- A kiosk's side wall of 1.5 mm steel sheet has a service opening 700 mm high, standing on the counter. This part finishes the opening's upright front edge on the inside.
- Hands, cup sleeves and tools brush past that edge every day, so it mustn't be a bare sheet edge.
- From the opening's edge forward, 40 mm of wall is free on the inside. On the outside, a 40 mm square post is welded to that same strip, flush with the opening's edge.
- At the top, 700 mm above the counter, it carries the front end of a level bar, 25 mm high and 5 mm thick, which runs along the opening's upper edge.
- Load: 200 N down on that end when someone leans on the bar.
- The wall is coated after everything is joined to it. Both side walls have such an opening: 200 pieces a year.

Nothing here needs more than a straight bar, so I take S235 flat bar, 25 x 5 mm, sawn to 700 mm. Its length fills the height between the counter and the level bar, which rests on its end.

With the 1.5 mm sheet it makes 6.5 mm of steel on the inside of the post. At 25 mm wide it stays inside the 40 mm that is free, with room for a weld along its front side. The 5 mm thickness matches the level bar, so the two lie flush at the corner.

The leaning load is small: 200 N / (25 x 5) = 1.6 MPa. Mild steel welds to the wall and takes the same powder coat. The bar has no holes and only one rounded corner, which comes to the right place on the other wall when the bar is turned end for end, so one piece serves both walls.

The inner corner along the opening is where hands pass, and left square, as the bar is bought, it would still be a sharp edge. So it is filed to a radius of 1 mm over its whole length before the bar is welded on, with that corner toward the opening and away from the wall. The sheet's cut edge beside it is deburred after welding and before the coating.

CAD program (FreeCAD, mm):

```python
"""Door jamb. A flat bar that stiffens the edge of a side opening."""

import FreeCAD as App
import Part
from FreeCAD import Vector

COUNTER_Z = 950
TUBE = 40
SCREEN_END = -385
PARTITION_Y = 20
HATCH_FRONT = SCREEN_END + TUBE
HATCH_TOP = 1650
TRIM_W = 25
TRIM_T = 5
TRIM_R = 1  # of the corner that hands brush
TRIMS = {"Door jamb": HATCH_TOP - COUNTER_Z, "Door header": PARTITION_Y - HATCH_FRONT + TRIM_W - 1}
name = "Door jamb"

part = Part.makeBox(TRIM_T, TRIM_W, TRIMS[name], Vector(-TRIM_T / 2, -TRIM_W / 2, 0))
# The inner corner along the opening; for the other wall the bar is turned end for end
corner = [e for e in part.Edges if e.CenterOfMass.x > TRIM_T / 4 and e.CenterOfMass.y > TRIM_W / 4]
part = part.makeFillet(TRIM_R, corner)

result = part
Part.show(result)
```
